- Joins the left and right arms of a small scissor jack and carries them in the rails of its base or platform.
- Datum: middle of the jack; everything is symmetrical about it.
- Arms: 2.5 mm thick with 6.2 mm holes. Depending on the rod, they lie 33 to 35.5 mm or 35.7 to 38.2 mm out. An M6 nut, 5.2 mm thick, clamps each arm from both sides, so that the pair turns as one.
- Rails: 1.2 mm sheet, 46 to 47.2 mm out, with 4.2 mm wide holes or slots in which the rod's ends turn and slide.
- Load from the platform: 65 N on one end, from 20 N at the platform's rear corner with the jack fully up.
- Worst load: the ends of the rails' four slots stop the jack. With 1 N m on its knob there, the M6 x 1 lead screw pulls about 840 N (friction 0.15 in the thread and under its collar), or 210 N on each pin when the slots share it evenly.
- Occasional splashes. Four per jack, 6,000 a year; one pattern for all four places is wanted.

At 6,000 a year this is a job for a bar lathe, so I choose free-cutting 11SMnPb30 and zinc-plate it against splashes.

The middle is 6 mm in diameter, which takes the M6 nuts directly and lets either pair of arm positions be set on the same rod. It runs to shoulders 45.6 mm from the centre, 0.4 mm short of each rail. The shoulders keep the jack from wandering sideways without pinching it.

Beyond them 4 mm pins run in the rails. They end 49 mm out, 1.8 mm past the sheet, so the rod can shift by its play and stay engaged. With 210 N on each pin, the rod bends most at the arm, up to 14.2 mm further in. On an M6 thread's 4.8 mm core that is about 275 MPa. Cold-drawn 11SMnPb30 yields above 400 MPa, so the rod holds, as long as no pin takes more than 1.4 times its even share. The platform's 65 N gives only about 85 MPa. The rails' 4.2 mm holes set the pins' diameter. Both ends are alike and chamfered by 0.4 mm, so a rod goes in either way round.

CAD program (OpenSCAD, mm):

```openscad
// Cross rod.

$fn = 96;

RAIL_X = 46;
ROD_D = 6;
ROD_SHOULDER = RAIL_X - 0.4;
ROD_END = RAIL_X + 3;
PIN_D = 4;
CHAMFER = 0.4;

// A round bar from -z to z, chamfered at both rims.
module barrel(d, z) {
    r = d / 2;
    rotate_extrude()
        polygon([
            [0, -z],
            [r - CHAMFER, -z],
            [r, -z + CHAMFER],
            [r, z - CHAMFER],
            [r - CHAMFER, z],
            [0, z]
        ]);
}

union() {
    barrel(ROD_D, ROD_SHOULDER);
    barrel(PIN_D, ROD_END);
}
```
